Cover plate for the open-topped water box of a two-piston slurry pump.

- The box is 239 mm long and 540 mm wide outside, between frame rails 550 mm apart. Its two end walls are 25 mm thick, with M8 threads in their top edges, on the walls' middle line, 100 mm each side of the centre line.
- Pistons 200 mm in diameter and 100 mm long, lying lengthwise, are lifted out through the middle. A separate hatch closes that opening and shares the four M8 bolts.
- Two M18 x 1 proximity switches stand upright in this part, 75 mm from the box's front face and 140 mm each side of the centre line. They must hold a 4 mm gap to a moving collar, even if a man steps on the part (1,000 N).
- Splash water at no pressure; 30 a year.

The switches ask for stiffness, the pistons for a large opening. I use one flat 10 mm S235 plate, laser cut to the box's own outline of 239 x 540 mm, which clears the rails by 5 mm a side.

The opening is 189 x 224 mm. It runs from wall to wall lengthwise, and is 24 mm wider than a piston. What remains is a 158 mm wide field on each side, joined by 25 mm strips over the end walls. The four 9 mm bolt holes lie in those strips.

Each field carries a switch in a hole tapped M18 x 1, which is drawn as a plain 18 mm but cut to 17 mm before tapping. The switch's thread sets the gap, and its lock nut holds it. The field spans only 189 mm between the walls, so a 1,000 N step in its middle bends it about 0.05 mm, which does not matter to a 4 mm gap.

The model, in FreeCAD:

```python
"""Water box lid. The box's front face is at x = 225, its centre line at y = 0 and the lid's underside at z = 0."""

import FreeCAD as App
import Part
from FreeCAD import Vector

pump_y = 140
barrel_length = 950
hopper_x = (1420, 2120)
wall_t = 25
seal_gap = 3
box_x = (225, hopper_x[0] - barrel_length - 2 * seal_gap)
box_half = 270
lid_holes = (-100, 100)
lid_t = 10
hatch_half = 122
switch_x = 300
SIDES = (-1, 1)


def block(x0, x1, y0, y1, z0, z1, r):
    box = Part.makeBox(x1 - x0, y1 - y0, z1 - z0, Vector(x0, y0, z0))
    upright = [e for e in box.Edges if e.BoundBox.ZLength > (z1 - z0) / 2]
    return box.makeFillet(r, upright)


def holes(d, at):
    return [Part.makeCylinder(d / 2, lid_t + 2, Vector(x, y, -1)) for x, y in at]


lid_points = [(x, y) for x in (box_x[0] + wall_t / 2, box_x[1] - wall_t / 2) for y in lid_holes]
switch_points = [(switch_x, s * pump_y) for s in SIDES]


def make_water_box_lid():
    lid = block(*box_x, -box_half, box_half, 0, lid_t, 6)
    lid = lid.cut(block(box_x[0] + wall_t, box_x[1] - wall_t, 10 - hatch_half, hatch_half - 10, 0, lid_t, 10))
    return lid.cut(holes(9, lid_points) + holes(18, switch_points))


result = make_water_box_lid()
Part.show(result)
```
